A robot's circuit boards sit in an aluminium box that must keep out dust and splashing water to IP54. This part seals its lid, which is opened for service and shut again. The box's rim is milled flat, 505 x 260 mm outside with corners of 62 mm radius, and 20 mm wide all round. The lid is a flat aluminium sheet, 4 mm thick, of the same outline. Eight M6 screws hold it: from the rim's centre they stand at (±180, ±120), (0, ±120) and (±242.5, 0) mm. Oil mist is possible; 400 sets a year.

The lid is thin and its screws stand up to 180 mm apart, so the seal must close without much force between them. Solid NBR sheet, 2 mm thick, does not do that. Pressing it to 1.7 mm takes at least 0.5 MPa, or 10 N on each millimetre of the 20 mm band. Between the screws the lid's edge would bow by more than those 0.3 mm and leave the rubber loose.

The gasket is therefore soft closed-cell NBR/PVC sponge, which bears oil mist, and 3 mm thick. Pressed to 2 mm, the sponge pushes back with about 0.05 MPa, or 1 N/mm. A 20 mm strip of the lid then bows less than 0.4 mm over 180 mm, so at least 0.6 mm of squeeze is left midway. The screws are turned only until the lid stands 2 mm off the rim, and thread locker keeps them there.

It is one closed frame, so there is no joint to leak. It covers the whole 20 mm rim: 505 x 260 mm outside, 465 x 220 mm inside, with 42 mm inner corners that keep the width even. The 6.6 mm screw holes lie in the middle of the band and leave 6.7 mm of rubber on each side. The gasket lies loose on the rim until the lid is on; then the screws pass through the holes and keep it in place.

A knife plotter cuts it from sheet, since a laser would drive acid fumes out of the PVC. At this volume that needs no die, and the outline can be changed at once.

The model, in build123d:

```python
"""Bay gasket."""

from build123d import *

CENTRE = [(0, 0)]
CLEAR = {3: 3.4, 4: 4.5, 5: 5.5, 6: 6.6, 8: 9, 10: 11, 12: 13.5, 16: 17.5, 20: 21, 24: 28}


def grid(wide, high, x=0, y=0):
    return [(x + i * wide / 2, y + j * high / 2) for i, j in ((-1, -1), (1, -1), (1, 1), (-1, 1))]


BAY = (-530, -25, -245, 15)
BAY_RIM = 20
BAY_CORNER = 62
GASKET = 3  # closed-cell sponge, before the lid presses it to 2
LID_SCREWS = grid(360, 240) + grid(0, 240)[1:3] + grid(485, 0)[:2]


def outline(points, plane=Plane.XY):
    """A polygon; a third number rounds that corner."""
    with BuildSketch(plane) as sketch:
        Polygon(*[p[:2] for p in points], align=None)
        for x, y, *radius in points:
            if any(radius):
                fillet(sketch.vertices().sort_by_distance((x, y))[0], radius[0])
    return sketch.sketch


def disc(diameter, plane=Plane.XY, points=CENTRE):
    with BuildSketch(plane) as sketch:
        with Locations(*points):
            Circle(diameter / 2)
    return sketch.sketch


def cut_sheet(sketch, thick, *holes):
    """A flat piece with holes (diameter, places)."""
    with BuildPart() as part:
        extrude(sketch, thick)
        for diameter, points in holes:
            extrude(disc(diameter, points=points), thick, mode=Mode.SUBTRACT)
    return part.part


def rounded(size, radius, plane=Plane.XY, at=(0, 0)):
    return outline([(*p, radius) for p in grid(*size, *at)], plane)


def bay_outline(step=0, plane=Plane.XY):
    return rounded((BAY[1] - BAY[0] - 2 * step, BAY[3] - BAY[2] - 2 * step), BAY_CORNER - step, plane)


with BuildPart() as gasket:
    add(cut_sheet(bay_outline(), GASKET, (CLEAR[6], LID_SCREWS)))
    extrude(bay_outline(BAY_RIM), GASKET, mode=Mode.SUBTRACT)

result = gasket.part
```
